This bracket joins the handle and jaw of a block clamp's lever and hangs them on the clamp's 20 mm square slide by an 8 mm rivet. Take the rivet's axis as datum. The handle is a 21.3 mm tube that leaves the bracket 8.5 mm behind and 34.5 mm above it, rising rearward at 12.5 degrees. The jaw is a 40 mm wide upright plate whose face lies 10 mm ahead. Both are welded on. The lever swings 25 degrees, handle upward, and must clear a 25 mm square beam that ends 16 mm behind the rivet. The hand lifts with 200 N at 239 mm behind, against 500 N on the jaw at 94.5 mm below. An opening stop can load the rivet with 2 kN. Used outdoors; 4,000 a year.

Handle and slide are nearly the same width, so one strip bent into a U holds both. It is 6 mm mild steel S235, laser cut and pressed round a 10.8 mm inner radius. The 21.6 mm inside width leaves 0.15 mm a side on the handle for welding and 0.8 mm a side on the slide to run free.

The U follows the handle's 12.5 degree slope, while the cheeks are trimmed upright at the front, so that the jaw plate lies flat on their edges.

At the back the cheeks reach 12 mm behind the rivet and 12.5 mm below it. That lower corner swings towards the beam. Rounded to 3 mm it clears by 0.8 mm at 25 degrees; left square it would touch. The 8.1 mm rivet holes are drilled through both cheeks together after welding, so heat cannot pull them out of line.

The part in FreeCAD (millimetres):

```python
"""Yoke. A strip pressed into a U round the handle, whose axis is X.

Origin: where the handle leaves the yoke, not the rivet. X runs forward and 12.5 degrees down.
"""

import FreeCAD as App
import Part
from FreeCAD import Vector

AXIS_Z = 100  # pivot above the jaw's tip; here only an ample length for the cheeks before trimming
JAW_W = 40
JAW_OFFSET = 10
YOKE_T, YOKE_BACK, YOKE_DROP, YOKE_CORNER = 6, 12, 12.5, 3
HANDLE_D = 21.3
HANDLE_SLOPE = 12.5
HANDLE_ROOT = Vector(-8.5, 0, 34.5)  # where the handle leaves the yoke
WELD_GAP = 0.15
PIVOT_HOLE = 8.1
YOKE_IN = HANDLE_D + 2 * WELD_GAP
YOKE_W = YOKE_IN + 2 * YOKE_T
HANDLE_AT = App.Placement(HANDLE_ROOT, App.Rotation(Vector(0, 1, 0), HANDLE_SLOPE))
YOKE_SIDE = HANDLE_AT.inverse()  # level, through the pivot, seen from the yoke

side = Part.makeBox(
    YOKE_BACK + JAW_OFFSET, 2 * YOKE_W, AXIS_Z, Vector(-YOKE_BACK, -YOKE_W, -YOKE_DROP)
)
corner = Vector(-YOKE_BACK, 0, -YOKE_DROP)
side = side.makeFillet(
    YOKE_CORNER, [e for e in side.Edges if e.CenterOfMass.isEqual(corner, 1e-4)]
)
side = side.cut(
    Part.makeCylinder(PIVOT_HOLE / 2, 2 * YOKE_W, Vector(0, -YOKE_W, 0), Vector(0, 1, 0))
)
side.Placement = YOKE_SIDE

outer_foot_l = Vector(0, -YOKE_W / 2, -AXIS_Z)
outer_l = Vector(0, -YOKE_W / 2, 0)
outer_top = Vector(0, 0, YOKE_W / 2)
outer_r = Vector(0, YOKE_W / 2, 0)
outer_foot_r = Vector(0, YOKE_W / 2, -AXIS_Z)
inner_foot_r = Vector(0, YOKE_IN / 2, -AXIS_Z)
inner_r = Vector(0, YOKE_IN / 2, 0)
inner_top = Vector(0, 0, YOKE_IN / 2)
inner_l = Vector(0, -YOKE_IN / 2, 0)
inner_foot_l = Vector(0, -YOKE_IN / 2, -AXIS_Z)

profile = Part.Wire([
    Part.LineSegment(outer_foot_l, outer_l).toShape(),
    Part.Arc(outer_l, outer_top, outer_r).toShape(),
    Part.LineSegment(outer_r, outer_foot_r).toShape(),
    Part.LineSegment(outer_foot_r, inner_foot_r).toShape(),
    Part.LineSegment(inner_foot_r, inner_r).toShape(),
    Part.Arc(inner_r, inner_top, inner_l).toShape(),
    Part.LineSegment(inner_l, inner_foot_l).toShape(),
    Part.LineSegment(inner_foot_l, outer_foot_l).toShape(),
])
yoke = Part.Face(profile).extrude(Vector(JAW_W, 0, 0)).common(side)

result = yoke
Part.show(result)
```
